- Top half of a 96 g folding quadcopter's body; it carries the arm hinges and the flight board.
- Datum: x across from the centre, y toward the tail, z up from the floor, in mm.
- Lower shell meets it at z 33 ahead of y 21, falling to z 23.1 at y 31.5. Its cheeks rise beside the head from z 33 at y -55 to z 40.2 at y -42. Its sockets at the hinges have their floors at z 31.8 in front and 13.7 at the rear. Screws come from below at (±20.4, -49) and at the hinges.
- Nose insert fills the front ahead of y -55, z 33 to 39.8; its hollow is 29.2 wide.
- Front arm hinges (±22, -37), roots z 33 to 40; rear (±19, 40), z 14.5 to 22.9. Arm bores 3.55. A rubber ring, 3.5 bore and 1 thick, lies on each root, squeezed to 0.8.
- Flight board top z 35.4, screws (±9.5, -38) and (±9.5, 1.2). Detent spring screws (±9.5, -45.4), z 39.2.
- Button, 6 across, at (0, -16).
- Battery, 22.4 wide, top z 34.1, slides in from the tail; latches, 27 across and 28.1 over their barbs, hook behind the tail wall at y 57.9.
- Each hinge carries 25 N·mm. The battery needs cooling air.
- 300,000 a year.

Hinges and board hang from this one piece and the battery latches to it, so their places are moulded together. It is injection moulded in ABS, with a 1.0 mm wall, about 1.1 mm in the roof, and 1° of draft. Everything inside points down, so the mould needs no slides.

The hinge posts are part of the shell. They taper to 3.3 mm at the tip, have about 0.2 mm of play in the arm's bore, and run right through the root so that the body screw goes up inside them. With the core for a 1.7 mm screw, 25 N·mm gives about 7 MPa at the tip. A pad round each front post, and ribs round each rear one, put the rubber ring's seat 0.8 mm above the root. A solid pad at the rear would be a block of about 6 x 8 mm, 7 mm deep up to the top of the rear shoulder, among walls of 1.0 mm, and would sink, hold voids and slow every shot. So each rear post is carried up to the shoulder's top by a flat-sided tube about 3.7 mm across, with five 0.7 mm ribs round it. Two of them, straight outward and toward the nose, run into the shoulder's walls, as a gap there would leave thin steel in the mould; the other three reach 2.8 mm from the post's axis. None runs into the shoulder's rounded corners, which it would thicken. The ring lies on their lower edges at z 23.7. The screw's core runs up to z 30; its pin is 16.3 mm long and only 1.2 to 1.5 mm thick, so it must be easy to replace in the mould. That leaves 1.2 to 1.4 mm round the core, and about 2.3 mm only near the top, where the tube runs into the leaning outer wall. The ring bears on about 25% of its length and presses less than on a full pad, so before the mould is made a printed shell must show that the arm doesn't rattle.

Bosses of 3.2 mm hold board and spring. Ribs guide the battery and flare out to the mouth. At the latches the tail wall's inner face is at y 58.0 to 58.2, just behind their catch. Four slots of 9 x 1.3 mm in the roof let warm air out over the battery.

The part in CadQuery (millimetres):

```python
"""Upper shell."""

import math
import cadquery as cq

WALL = 1.0
SKIN = 1.1  # ribs that guide the battery and locate the nose insert
DRAFT = 1.0
RIB_DRAFT = 0.6
BLEND = 1.3  # radius between the facets of the body
FAR = 120  # beyond any piece
NOSE_Y, TAIL_Y = -62.9, 59
FLANK = 15.1  # half the trunk's width at the seam
SEAM_Z, REAR_SEAM_Z = 33, 23.1
SEAM_STEP = (21, 31.5)  # the seam falls between these y
GRILLE_X = 15.2
EYE_CORNER = (21.6, -60.9)
HEAD_X, HEAD_Y, CHEEK_Y, EAVE_END = 25.9, -42, -33.2, -10
CROWN = [(-66, 41.8, 1.8), (-50, 43.8, 3), (-34, 45.2, 4.3), (-18, 45.3, 5.4), (-2, 44.6, 7), (14, 43.2, 8), (30, 41.5, 8), (46, 39.5, 8), (62, 37.2, 8)]  # y, height, fall at CROWN_X
CROWN_X = 28
SPINE = [(5, -52), (10.5, -36), (8.5, -4), (8.5, 54)]  # raised panel on the crown
SPINE_H = 0.5
HIP = [(13, 31.7), (22.8, 37.2), (22.8, 44), (14, 58)]  # rear shoulder
HIP_TOP = 31
VENT_W = 1.3
OUTLETS = (26, 29.5, 33, 36.5)
FRONT_HINGE = (22, -37)
FRONT_SWEEP = -23
FRONT_FOLD = 110.8
REAR_HINGE = (19, 40)
FRONT_POCKET, REAR_POCKET = (SEAM_Z, 40.2), (14.5, REAR_SEAM_Z)
END_PLAY = 0.2  # over each root, which a rubber ring holds down on its boss
ROOT_R = 3.6
POST_D = 3.4
SQUEEZED = 0.8
RING_RIBS = (0.7, 1.9, 2.8, 6)  # over a rear ring: thickness; from the post's axis, where they leave the tube, where they end free, and their reach into the walls
HEAD_WALL_Y = -31  # closes the head behind the front hinges
NOSE_TOP = 39.8
WING_Y = -55
FRONT_NOSE = 165
NOTCH_R, NOTCH_FLOOR, NOTCH_FLANK, NOSE_R, PRELOAD = 2.9, 0.2, 55, 0.7, 0.5  # the floor is twice this wide; it lets go at about 30 N mm
FINGER_L = 12
BAR_OFFSET = 2.8
SPRING_INSET = 12.5
FRONT_SPRING_Z = 39.2
SMALL, LARGE = 1.4, 1.7
SMALL_PILOT = 0.8 * SMALL
LARGE_PILOT = 0.8 * LARGE
BOSS_D = 3.2
HEAD_SCREW = (20.4, -49)
FRONT_POST_Z, REAR_POST_Z = SEAM_Z - 1.2, REAR_POCKET[0] - 0.8  # each post is screwed down on its socket's floor
BOARD_Z = 34.4
BOARD_T = 1
BOARD_SCREWS = [(x, y) for y in (-38, 1.2) for x in (9.5, -9.5)]
BUTTON_AT = (0, -16)
BUTTON_D = 6
GUIDE_Y, GUIDE_Z = (12, 52), 31.3  # behind this the battery's side guides flare out to the mouth
CASE_X = 11.2
TAIL_OPENING = (13.55, 34.5)  # half width, top


def slope(angle):
    return math.tan(math.radians(angle))


def whole(half):
    """An outline from its half on +x."""
    return [*half, *[(-x, y) for x, y in reversed(half)]]


def polar(centre, angle, along, across=0):
    """The point so far along a line from centre at that angle, and so far to the line's left."""
    c, s = math.cos(math.radians(angle)), math.sin(math.radians(angle))
    return centre[0] + along * c - across * s, centre[1] + along * s + across * c


def shifted(points, by, closed=True):
    """A polyline moved to its left; an anticlockwise outline shrinks."""
    n, moved = len(points), []
    for k, point in enumerate(points):
        sides = [(points[i % n], points[(i + 1) % n]) for i in (k - 1, k) if closed or 0 <= i < n - 1]
        normals = [cq.Vector(a[1] - b[1], b[0] - a[0], 0).normalized() for a, b in sides]
        step = (normals[0] + normals[-1]) * (by / (1 + normals[0].dot(normals[-1])))
        moved.append((point[0] + step.x, point[1] + step.y))
    return moved


def outline(points, radius=0, inset=0):
    """A polygon with rounded corners (one radius, or one for each corner), inset all round."""
    radii = list(radius) if isinstance(radius, (list, tuple)) else [radius] * len(points)
    if sum(a[0] * b[1] - b[0] * a[1] for a, b in zip(points, [*points[1:], points[0]])) < 0:
        points, radii = points[::-1], radii[::-1]
    corners = [cq.Vector(x, y, 0) for x, y in shifted(points, inset)]
    face = cq.Face.makeFromWires(cq.Wire.makePolygon(corners, close=True))
    for k, r in enumerate(radii):
        a, b, c = (corners[(k + i) % len(corners)] for i in (-1, 0, 1))
        if r:
            corner = min(face.Vertices(), key=lambda v: (v.Center() - b).Length)
            face = face.fillet2D(r - math.copysign(1, (b - a).cross(c - b).z) * inset, [corner])
    return face.outerWire()


def tapered(points, z0, z1, radius=0, draft=DRAFT, inset=0, at=None):
    """A prism from z0 to z1 that narrows toward z1; it has the outline's size at z0, or at the height given."""
    at, way = z0 if at is None else at, math.copysign(1, z1 - z0)
    ends = [outline(points, radius, inset + (z - at) * way * slope(draft)).moved(cq.Location(cq.Vector(0, 0, z))) for z in (z0, z1)]
    return cq.Solid.makeLoft(ends, True)


def corners(x0, x1, y0, y1):
    return [(x0, y0), (x1, y0), (x1, y1), (x0, y1)]


def rib(x0, x1, y0, y1, root, tip, radius=0, draft=RIB_DRAFT):
    """A drafted block that has these sizes at its tip."""
    return tapered(corners(x0, x1, y0, y1), root, tip, radius, draft, at=tip)


def peg(at, d, root, tip, draft=RIB_DRAFT):
    """A drafted boss, or the pin of a hole, of diameter d at its tip."""
    plane = cq.Plane((*at, root), (1, 0, 0), (0, 0, tip - root))
    height = abs(tip - root)
    return cq.Solid.makeCone(d / 2 + height * slope(draft), d / 2, height).moved(cq.Location(plane))


def pilot(at, d, mouth, floor):
    """A cored hole with a lead-in."""
    way = math.copysign(1, floor - mouth)
    return peg(at, d - abs(floor - mouth) * slope(RIB_DRAFT), mouth, floor).fuse(peg(at, d - 0.4, mouth, mouth + 0.5 * way, 40))


def both(*shapes):
    """Each shape and its mirror image on the other side of the body."""
    return cq.Workplane().add([twin for shape in shapes for twin in (shape, shape.mirror("YZ"))])


def slab(profile):
    """A profile (y, z) drawn right through the body."""
    return cq.Workplane("YZ").polyline(profile).close().extrude(FAR, both=True).val()


def under(line):
    """All that lies below a polyline."""
    return slab([*line, (line[-1][0], -FAR), (line[0][0], -FAR)])


def facetted(facets, centre, wall=0):
    """A convex body with blended edges, inset by wall. Each facet on +x is three points; it is mirrored to -x."""
    core = cq.Workplane().box(2 * FAR, 2 * FAR, 2 * FAR)
    for points in facets:
        a, b, c = (cq.Vector(*point) for point in points)
        normal = (b - a).cross(c - a).normalized()
        normal = normal * math.copysign(1, normal.dot(a - cq.Vector(*centre)))
        for side in (1, -1) if abs(normal.x) > 1e-6 else (1,):
            plane = cq.Plane(origin=(side * a.x, a.y, a.z), normal=(side * normal.x, normal.y, normal.z))
            core = core.cut(cq.Workplane(plane).workplane(offset=-BLEND).rect(6 * FAR, 6 * FAR).extrude(6 * FAR))
    hollow = core.solids().val().shell([], BLEND - wall)
    return cq.Solid.makeSolid(max(hollow.Shells(), key=lambda s: s.Area()))  # the outer skin, filled


def across(a, b):
    """A facet that runs across the body through two points (y, z)."""
    return (0, *a), (10, *a), (0, *b)


def upright(a, b, z, lean=DRAFT):
    """A facet through two points (x, y) at height z, taken anticlockwise, that draws in below by lean."""
    return (*a, z), (*b, z), (*shifted([a, b], 10 * slope(lean), False)[0], z - 10)


SEAM = [(-FAR, SEAM_Z), (SEAM_STEP[0], SEAM_Z), (SEAM_STEP[1], REAR_SEAM_Z), (FAR, REAR_SEAM_Z)]
HEAD = [(GRILLE_X, NOSE_Y), EYE_CORNER, (HEAD_X, HEAD_Y)]
HIP_CAP_FACETS = [
    across((0, 18), (1, 18)), *[upright(a, b, REAR_SEAM_Z, -lean) for a, b, lean in zip(HIP, HIP[1:], (2, 8, 6))], upright((1, 57), (0, 57), SEAM_Z),
    ((22, 37, HIP_TOP), (15, 37, HIP_TOP + 0.8), (15, 57, HIP_TOP - 0.8))]


def crown(drop=0):
    """All that lies under the body's arched top, lowered by drop."""
    sections = []
    for y, z, fall in CROWN:
        left, right = cq.Vector(-CROWN_X, y, z - fall - drop), cq.Vector(CROWN_X, y, z - fall - drop)
        sides = cq.Wire.makePolygon([right, cq.Vector(CROWN_X, y, 0), cq.Vector(-CROWN_X, y, 0), left])
        sections.append(cq.Wire.assembleEdges([cq.Edge.makeThreePointArc(left, cq.Vector(0, y, z - drop), right), *sides.Edges()]))
    return cq.Solid.makeLoft(sections)


def upper_skin():
    plan = whole([*HEAD, (HEAD_X, CHEEK_Y), (FLANK, EAVE_END), (FLANK, TAIL_Y)])
    radii = [8, BLEND + 0.2, 8, 5, 12, 1.6]
    return (
        cq.Workplane(obj=tapered(plan, 20, 50, radii + radii[::-1], at=SEAM_Z))
        .intersect(crown())
        .faces(">Z").edges().fillet(0.9)
        .union(tapered(whole(SPINE), 36.5, 50, 5, 12, at=44).intersect(crown(-SPINE_H)))
        .union(facetted(HIP_CAP_FACETS, (0, 45, 25)))
    )


def spring_plan(hinge, nose):
    """Centre of a detent spring's free nose, and the place of its left screw."""
    seated = NOTCH_R + (NOSE_R / math.cos(math.radians(NOTCH_FLANK)) - NOTCH_FLOOR) / slope(NOTCH_FLANK)
    centre = polar(hinge, nose, seated - PRELOAD)
    return centre, (hinge[0] - SPRING_INSET, centre[1] + math.copysign(FINGER_L - BAR_OFFSET, hinge[1]))


FRONT_BAR = spring_plan(FRONT_HINGE, FRONT_NOSE)[1]
STOP_GAP = ROOT_R + 0.03
FRONT_RING_SEAT, REAR_RING_SEAT = (pocket[1] - END_PLAY + SQUEEZED for pocket in (FRONT_POCKET, REAR_POCKET))


def front_pocket():
    """The room in which a front arm swings. The lower shell stops the arm, both open and folded."""
    opened, folded = FRONT_SWEEP, FRONT_SWEEP + FRONT_FOLD
    rib_end = polar(FRONT_HINGE, folded, HEAD_WALL_Y - FRONT_HINGE[1], STOP_GAP + 0.3)[0], HEAD_WALL_Y
    plan = [polar(FRONT_HINGE, opened, 0, -STOP_GAP), polar(FRONT_HINGE, opened, 14, -STOP_GAP), (34, 0), (FLANK + 0.1, 0), (FLANK + 0.1, HEAD_WALL_Y), rib_end, polar(FRONT_HINGE, folded, 0, STOP_GAP + 0.3)]
    return tapered(plan, SEAM_Z - 1, FRONT_POCKET[1], at=SEAM_Z)


def cheek_wall(outside, inside, root, tip):
    """A strip along the side of the head, from so far outside its skin to so far inside."""
    side = [HEAD[1], HEAD[2]]
    return tapered([*shifted(side, -outside, False), *shifted(side, inside, False)[::-1]], root, tip, at=SEAM_Z)


def cheek_seam():
    """All that lies under the seam where it climbs from the nose insert to the top of the front arm."""
    return slab([(WING_Y, SEAM_Z - 2), (WING_Y, SEAM_Z), (HEAD_Y, FRONT_POCKET[1]), (HEAD_Y + 1, FRONT_POCKET[1]), (HEAD_Y + 1, SEAM_Z - 2)])


def cheek_openings():
    return both(cheek_wall(3, 1.5, SEAM_Z - 1, 42).intersect(cheek_seam()))


def nose_opening():
    return tapered(corners(-30, 30, -FAR, WING_Y), SEAM_Z - 1, NOSE_TOP, at=SEAM_Z)


def tail_opening():
    return rib(-TAIL_OPENING[0], TAIL_OPENING[0], TAIL_Y - 3, FAR, REAR_SEAM_Z - 1, TAIL_OPENING[1])


def roof_holes():
    # The button's hole, and air outlets over the battery
    return [peg(BUTTON_AT, BUTTON_D + 0.3, 43, 48), *[rib(-4.5, 4.5, y, y + VENT_W, 36, 46, 0.5) for y in OUTLETS]]


def upper_room():
    plan = whole([*HEAD, (HEAD_X, -36), (24.2, HEAD_WALL_Y), (FLANK, HEAD_WALL_Y), (FLANK, TAIL_Y)])
    radii = [8, BLEND + 0.2, 8, 0, 0, 0, 0]  # square at the tail, where the battery's latches catch
    return (
        cq.Workplane(obj=tapered(plan, 16, 50, radii + radii[::-1], inset=WALL, at=SEAM_Z))
        .intersect(crown(WALL + 0.1))
        .union(tapered(whole(SPINE), 36.4, 50, 5, 12, inset=WALL + 1.5, at=44).intersect(crown(WALL + 0.1 - SPINE_H)))
        .union(facetted(HIP_CAP_FACETS, (0, 45, 25), WALL))
    )


def make_upper_shell():
    top = 48
    guide = [(CASE_X + 0.2, GUIDE_Y[0]), (CASE_X + 0.2, GUIDE_Y[1]), (TAIL_OPENING[0] + 0.15, TAIL_Y - 0.8)]
    back = [(FLANK - 0.75, TAIL_Y - 0.9), (FLANK - 0.75, TAIL_Y - 2.2), *[(x + SKIN, y) for x, y in guide[1::-1]]]
    inside = (
        cq.Workplane().add([peg(at, BOSS_D, top, BOARD_Z + BOARD_T) for at in BOARD_SCREWS]).combine()
        .union(both(peg(FRONT_BAR, BOSS_D, top, FRONT_SPRING_Z), peg(HEAD_SCREW, 3.5, top, SEAM_Z)))
        .union(both(tapered(guide + back, top, GUIDE_Z, draft=RIB_DRAFT, at=GUIDE_Z), rib(6, 6 + SKIN, 10, TAIL_Y - 0.7, top, TAIL_OPENING[1])))  # battery guides
        .union(both(rib(GRILLE_X - 0.7 - SKIN, GRILLE_X - 0.7, -60.4, -58, top, 37.5)))  # locate the nose insert
        .intersect(crown(WALL / 2))
    )
    shell = (
        upper_skin()
        .union(rib(-8, 8, TAIL_Y - 0.6, TAIL_Y + 0.4, SEAM_Z, TAIL_OPENING[1] + 1.2, 0.3))  # lip over the battery
        .cut(upper_room())
        .cut(under(SEAM))
        .cut(both(front_pocket()).add([nose_opening(), tail_opening(), *roof_holes()]))
        .cut(cheek_openings())
        .cut(both(tapered([(FLANK + 1.3, -29.8), (22.4, -29.8), (FLANK + 1.3, -17)], FRONT_POCKET[1] - 1, top, 0.6, at=42).intersect(crown(WALL + 0.2))))  # cores the eave
        .union(inside)
    )
    # Pivot posts, and what the rubber rings lie on. A solid rear pad would be 7 deep and sink: a tube with five ribs, clear of the shoulder's corners, takes its place
    thick, tube, free, walled = RING_RIBS
    plan = [polar(REAR_HINGE, angle, along, side * thick / 2) for angle, reach in ((0, walled), (90, free), (150, free), (210, free), (270, walled))
            for along, side in ((tube, -1), (reach, -1), (reach, 1), (tube, 1))]
    plan = [*plan[:4], polar(REAR_HINGE, 45, tube), *plan[4:], polar(REAR_HINGE, -45, tube)]
    x, y = FRONT_HINGE
    return (
        shell
        .union(both(rib(x - 4.5, x + 3.3, y - 4, y + 4, top, FRONT_RING_SEAT, 1.5).intersect(crown(WALL / 2)),
                    tapered(plan, HIP_TOP + 1, REAR_RING_SEAT, draft=RIB_DRAFT, at=REAR_RING_SEAT).intersect(facetted(HIP_CAP_FACETS, (0, 45, 25), WALL / 2))))
        .union(both(peg(FRONT_HINGE, POST_D - 0.1, FRONT_RING_SEAT, FRONT_POST_Z, 0.5), peg(REAR_HINGE, POST_D - 0.1, REAR_RING_SEAT, REAR_POST_Z, 0.5)))
        .cut(cq.Workplane().add([pilot(at, SMALL_PILOT, BOARD_Z + BOARD_T, 41.8) for at in BOARD_SCREWS]))
        .cut(both(pilot(FRONT_BAR, SMALL_PILOT, FRONT_SPRING_Z, 42.8), pilot(HEAD_SCREW, LARGE_PILOT, SEAM_Z, 41),
                  pilot(REAR_HINGE, LARGE_PILOT - 0.03, REAR_POST_Z, HIP_TOP - WALL), pilot(FRONT_HINGE, LARGE_PILOT, FRONT_POST_Z, 41.3)))  # the long rear core is 0.03 thinner, as its draft widens it at the screw
    )


result = make_upper_shell()
```
